A gear motor turns a capacitor through half a turn, and two microswitches must cut it off near either end. The part that trips them sits on the motor's 6 mm shaft, which has a flat 2.5 mm from its axis, from 9 mm off the motor's face outward. A boss ends 6 mm from that face, and a coupling begins at 14.5. The switches face each other across the shaft, with their plungers 8.15 mm from the motor's face. Free, their 3.2 mm tips are 14.4 mm from the axis; they can be pressed by 2.2 mm, and should be pressed by 1.8. Needed: 80 a year.

One nose serves both switches, because they stand half a turn apart. Its tip reaches 14.4 + 1.8 = 16.2 mm, which leaves 0.4 mm of the plunger's travel in hand. The round body has a radius of 13 mm and clears the free plungers by 1.4. Straight flanks run from it to a nose of 6 mm radius, so the plunger is pushed in gradually.

The cam is 8 mm thick in the 8.5 mm between boss and coupling, and so covers the whole width of the plungers.

An M3 set screw holds it on the shaft's flat. The screw lies 3.5 mm from the coupling's side, not in the middle, which keeps it 0.5 mm clear of the flat's end. It passes through the nose, where the thread is longest.

Acetal slides on the plungers without grease and is quickly milled from plate.

The model, in CadQuery:

```python
"""Limit cam. z = 0 is its face against the coupling, 14.5 mm from the motor's face, and z runs toward the motor."""

import math
import cadquery as cq

JOURNAL = 6
CAM_R, CAM_NOSE, CAM_NOSE_R, CAM_T, CAM_SCREW = 13, 16.2, 6, 8, 3.5


def make_limit_cam():
    nose, reach = CAM_NOSE_R, CAM_NOSE - CAM_NOSE_R
    s = (CAM_R - nose) / reach
    c = math.sqrt(1 - s * s)
    cam = (  # on the motor's shaft; it trips the limit switches
        cq.Workplane("XY")
        .moveTo(-CAM_R * c, CAM_R * s)
        .lineTo(-nose * c, reach + nose * s)
        .threePointArc((0, CAM_NOSE), (nose * c, reach + nose * s))
        .lineTo(CAM_R * c, CAM_R * s)
        .threePointArc((0, -CAM_R), (-CAM_R * c, CAM_R * s))
        .close()
        .extrude(CAM_T)
        .faces(">Z")
        .workplane(origin=(0, 0, 0))
        .hole(JOURNAL)
    )
    screw = cq.Workplane("XZ", origin=(0, 0, CAM_SCREW)).circle(3 / 2).extrude(-(CAM_NOSE + 1))  # M3
    return cam.cut(screw)


result = make_limit_cam()
```
